An inspection robot carries its battery low in a box chassis, and this part closes the box from below, between two aluminium side walls 2.28 mm thick and 615 mm long whose inner faces stand 151 mm apart. Measured from its centre with y to the rear, a flat battery tray 149.5 mm wide slides over its upper face, is held by two M4 screws from below at x ±66, y 280, and is stopped by the tip of an M5 screw at x 54, y 268; this part must hold that screw, and nothing but its tip may stand above the upper face. Pushed home, the tray lies from y -202 to 296, and its hand hole, 86 mm wide, is open from y 208 to 276. Pack and tray weigh 8.5 kg, which bumps triple to 250 N over the pack's 330 mm length, wet floors send water into the box, and 40 are needed a year.

The part has to join the side walls, carry the pack and leave a smooth track for the tray. I laser-cut it from 2.28 mm 5052-H32, the walls' own alloy and thickness, and weld it between them, so it is a plain rectangle of 151 × 615 mm without flanges.

With 250 N spread over 330 mm of length and a span of 151, the bending moment is 250 × 151 / 8 = 4,700 N·mm. The section's modulus is 286 mm³, so the stress is about 16 MPa.

The tray's two M4 screws pass 4.5 mm holes. The stop screw needs a thread that 2.28 mm of sheet can't give, so its hole is 6.4 mm, for an M5 self-clinching nut pressed in from below, which leaves the upper face flush. Two 4 mm holes on the centre line let water out, the front one at y -277.5 and the rear one at y 260, under the tray's hand hole. They aren't symmetric, because the hand hole ends at y 276: at y 277.5 the tray would cover the rear one but for a sliver of 0.5 mm.

The model, in CadQuery:

```python
"""Chassis floor."""

import cadquery as cq

THIN = 1.9
MEDIUM = 2.28
CLEAR = {2: 2.4, 3: 3.4, 4: 4.5, 5: 5.5, 6: 6.6, 8: 9}
CLINCH_HOLE = 6.4  # M5 self-clinching nut
BOX_W = 160
BOX_L = 624
LAP = 0.3  # play between a side wall and the flanges of the box's end plates, which lap over it; two coats of powder take half of it
SIDE_X = BOX_W / 2 - THIN - LAP  # outer face of a chassis side
SIDE_L = BOX_L - 9
TRAY_SCREWS, TRAY_STOP = [(-66, 280), (66, 280)], (54, 268)

result = (
    cq.Workplane("XY")
    .rect(2 * (SIDE_X - MEDIUM), SIDE_L)
    .pushPoints(TRAY_SCREWS)
    .circle(CLEAR[4] / 2)
    .pushPoints([TRAY_STOP])
    .circle(CLINCH_HOLE / 2)
    .pushPoints([(0, 30 - SIDE_L / 2), (0, 260)])  # drains; the rear one lies under the tray's hand hole
    .circle(2)
    .extrude(MEDIUM)
)
```
